In our pool robot, a flooded chassis carries a body with an open-bottomed tub. Design the part that closes the gap between them, so the pump draws only through its intake. Suction reaches 5 kPa.

Datum: floor midway between the axles; x right, y forward, z up, in mm.

- Chassis rim: side walls x ±135.5 to ±138.5, z 130.4; rear wall y -131.4 to -128 and front wall y 119 to 122, z 130.2. A moulding mark 3.2 across stands on the front wall at x 0.
- Tub edge: z 132.7, 2.6 wide, outer faces at x ±123.3, y -138.3 and 124.3. Corner radii about 75 rear, 24 front.
- Body screws, 4 mm, pass at (±48, -119) and (±113, 44) into bosses that end at z 130.5.
- Motor noses, 23.8 across, cross the side walls at y -55.5, z 67, in slots open to the rim, about 25 wide there. Close these too.
- The antenna's lead, 3 mm thick, dips through the part at (109, -77) and leaves by a notch in the front wall at x 124, 5 wide at its floor, z 117, and 6.4 at the rim.

Leave x ±105 free from y -86 to 115, for basket, duct and pump, and x ±80 back to y -111, for the battery's lead. Pool water, shade. 30,000 a year.

The gap is 2.2 mm high at the screws, so the part is a flat frame of that thickness, clamped between rim and tub by the body's own screws. Four ears take them. It is moulded in ABS, which suits a shaded place and lets frame and slot closures come out as one piece.

The opening is 241 by 245 mm, inside the tub's edge. On each side a tongue hangs down the motor's slot to z 73 and is cut round to straddle the nose. It tapers by 0.55° and has about 0.5 mm a side at the rim.

Lands 0.3 mm proud bear on the front and rear walls. The front one is split in the middle, and a pocket 0.8 mm deep clears the moulding mark. The tub's rear edge bears 4 to 7 mm behind the chassis wall, so a rib 9 mm deep stiffens the frame there.

Covered only from above, the notch for the antenna's lead would leave about 70 mm² open beside the lead, where the pump would draw water that has not passed the intake or the basket. So a tab 2 mm thick and 5 mm wide hangs from the frame into the notch, to z 123, with at least 0.4 mm a side. It ends 0.5 mm above the lead, which runs there at z 119.5 to 122.5 to pass over the rim of the antenna's arm, z 119, just ahead of the wall. About 33 mm² round the lead and the tab stays open.

The model, in build123d:

```python
"""Deck. Shuts the gap between chassis and tub, and the slots over the motor block's noses, so that the pump draws through the intake."""

import math
from build123d import *

DRAFT, LEAST_DRAFT = 1.0, 0.55
RIB_COVE = 0.7
GATE_ROOM = 0.8  # round and over a neighbour's gate mark
CLEAR = 4.5
TUB = [(122, -137, 75), (122, 123, 24), (-122, 123, 24), (-122, -137, 75)]
TUB_LOW_Z = 132.7
BODY_SCREWS = [(48, -119), (113, 44)]
AXLE_Y, AXLE_Z = 143, 67
MODULE = 2.5
WHEEL_TEETH = 46
DRIVE_TEETH = 24
DRIVE_Y = -AXLE_Y + MODULE * (WHEEL_TEETH + DRIVE_TEETH) / 2
NOSE_SLOT = 23.8
CHEEK_X = (134.4, 138.5)
FLOOR_Z = (13.5, 17)
CHASSIS_TOP_Z = 130.5
TRAY_Y = (-127, 118)
CHASSIS_GATE, CHASSIS_GATE_D = (0, TRAY_Y[1] + 2.65), 3.2  # on the front wall, under the deck
ANTENNA_LEAD = (124, 121, 3)  # where it passes the front wall's notch: x, height and thickness


def point(axis, u, v, w):
    return Vector(*{"x": (w, u, v), "y": (u, w, v), "z": (u, v, w)}[axis])


def lean(depth, draft=DRAFT):
    """How far a drafted face moves over that depth."""
    return abs(depth) * math.tan(math.radians(draft))


def rect(u0, u1, v0, v1, r=0):
    return [(u0, v0, r), (u1, v0, r), (u1, v1, r), (u0, v1, r)]


def flipped(corners, side=-1):
    return [(side * c[0], *c[1:]) for c in corners]


def symmetric(half):
    return [*half, *flipped([c for c in half if c[0]])[::-1]]


def legs(corners):
    """Each corner with its radius and the ways to its two neighbours."""
    spots = [Vector(*c[:2]) for c in corners]
    return [(p, c[2] if len(c) > 2 else 0, (spots[k - 1] - p).normalized(), (spots[(k + 1) % len(spots)] - p).normalized()) for k, (p, c) in enumerate(zip(spots, corners))]


def inset(corners, by):
    """The outline moved inward, with its radii."""
    sense = math.copysign(1, sum(a[0] * b[1] - b[0] * a[1] for a, b in zip(corners, [*corners[1:], corners[0]])))
    moved = []
    for p, r, back, on in legs(corners):
        n0, n1 = Vector(back.Y, -back.X) * sense, Vector(-on.Y, on.X) * sense
        q = p + (n0 + n1) * (by / (1 + n0.dot(n1)))
        moved.append((q.X, q.Y, r and max(r - by * math.copysign(1, on.cross(back).Z * sense), 0.2)))
    return moved


def outline(corners, w=0, axis="z"):
    runs = []
    for p, r, back, on in legs(corners):
        half = math.radians(back.get_angle(on)) / 2
        run = [p + back * (r / math.tan(half)), p + (back + on).normalized() * (r / math.sin(half) - r), p + on * (r / math.tan(half))] if r else [p]
        runs.append([point(axis, q.X, q.Y, w) for q in run])
    edges = []
    for run, after in zip(runs, [*runs[1:], runs[0]]):
        if len(run) == 3:
            edges.append(Edge.make_three_point_arc(*run))
        edges.append(Edge.make_line(run[-1], after[0]))
    return Wire(edges)


def prism(corners, w0, w1, draft=DRAFT, axis="z"):
    """The outline extruded from w0 to w1, narrowing by the draft."""
    if not draft:
        return Solid.extrude(Face(outline(corners, w0, axis)), point(axis, 0, 0, w1 - w0))
    return Solid.make_loft([outline(corners, w0, axis), outline(inset(corners, lean(w1 - w0, draft)), w1, axis)], ruled=True)


def spun(section, centre=(0, 0), axis="z"):
    """The outline (radius, w) revolved about the axis through centre."""
    flat = Plane(point(axis, *centre, 0), x_dir=point(axis, 1, 0, 0), z_dir=point(axis, 1, 0, 0).cross(point(axis, 0, 0, 1)))
    return Solid.revolve(flat * Face(outline(section)), 360, Axis(flat.origin, point(axis, 0, 0, 1)))


def rod(d, centre, w0, w1, draft=DRAFT, axis="z"):
    """A boss or core pin, d across at w0."""
    return spun([(0, w0), (d / 2, w0), (d / 2 - lean(w1 - w0, draft), w1), (0, w1)], centre, axis)


def gate_pocket(centre, d, z):
    """The hollow in a face at z that lies over a neighbour's gate mark."""
    return rod(d + 3 * GATE_ROOM, centre, z, z + GATE_ROOM, 20)


def both(shape):
    """The shape and its mirror image on the left."""
    return [shape, shape.mirror(Plane.YZ)]


def cut(*tools):
    add(list(tools), mode=Mode.SUBTRACT)


def without(shape, *tools):
    return Part(shape.cut(*tools).solids())


def inside_corners(shape, where=lambda p: True, over=0.001):
    """Its sharp hollow edges whose middle lies there, and that are over that length."""
    sides = {}
    for face in shape.faces():
        for edge in face.edges():
            sides.setdefault(edge, []).append((face, edge))
    corners = []
    for (face, edge), (other, _) in (pair for pair in sides.values() if len(pair) == 2):
        if edge.length > over and where(middle := edge @ 0.5):
            normal, turned_to = face.normal_at(middle), other.normal_at(middle)
            if normal.get_angle(turned_to) > 30 and normal.cross(turned_to).dot(edge % 0.5) < 0:
                corners.append(edge)
    return corners


def rear_wall_y(z, inside=False):
    """The chassis' rear wall leans back by its draft."""
    return TRAY_Y[0] - (0 if inside else 3.3) - lean(z - FLOOR_Z[1], LEAST_DRAFT)


top, low, ((rear_x, rear), (side_x, side)) = TUB_LOW_Z, CHASSIS_TOP_Z, BODY_SCREWS
half, front = TUB[1][0] - 1.4, TUB[1][1] - 1.4
with BuildPart() as deck:
    add(prism(rect(-CHEEK_X[1], CHEEK_X[1], TUB[0][1] - 3, front + 5.4, 2), top, low))
    cut(prism(symmetric([(half, TRAY_Y[0] - 1, TUB[0][2] - 7), (half, TRAY_Y[1] - 0.6, 19)]), top, low, -DRAFT))
    add([one for ear in (rect(rear_x - 8, rear_x + 8, -134, rear + 7, 3), rect(side_x - 7, 127, side - 8, side + 8, 3)) for one in both(prism(ear, top, low))])
    tongue = prism(rect(CHEEK_X[1] - 3.1, CHEEK_X[1] - 0.4, DRIVE_Y - NOSE_SLOT / 2 - 0.3, DRIVE_Y + NOSE_SLOT / 2 + 0.3), top - 1, AXLE_Z + 6, LEAST_DRAFT)
    add(both(without(tongue, rod(NOSE_SLOT, (DRIVE_Y, AXLE_Z), CHEEK_X[0], CHEEK_X[1], 0, "x"))))
    # lands on the chassis' rear and front walls, clear of its gate mark, and a rib just ahead of the tub's rear edge
    x, wall = CHEEK_X[0] - 1.4, rear_wall_y(low)
    add([prism(rect(-x, x, wall - 1.5, TRAY_Y[0] - 1.3), top - 1, low - 0.3), *both(prism(rect(4, x, TRAY_Y[1] + 1.2, TRAY_Y[1] + 4), top - 1, low - 0.3))])
    add(prism(rect(-x + 1, x - 1, wall - 2.9, wall - 0.8), top - 1, low - 9, LEAST_DRAFT))
    fillet(inside_corners(deck.part, lambda p: p.Y < wall - 0.5, over=x), RIB_COVE)
    # a tab in the front wall's notch, down to just over the antenna's lead
    lead_x, lead_z, lead_d = ANTENNA_LEAD
    add(prism(rect(lead_x - 2.5, lead_x + 2.5, TRAY_Y[1] + 1.6, TRAY_Y[1] + 3.6), top - 1, lead_z + lead_d / 2 + 0.5, LEAST_DRAFT))
    cut(gate_pocket(CHASSIS_GATE, CHASSIS_GATE_D, low), *[one for spot in BODY_SCREWS for one in both(rod(CLEAR, spot, low - 1, top + 1, 0))])

result = deck.part
```
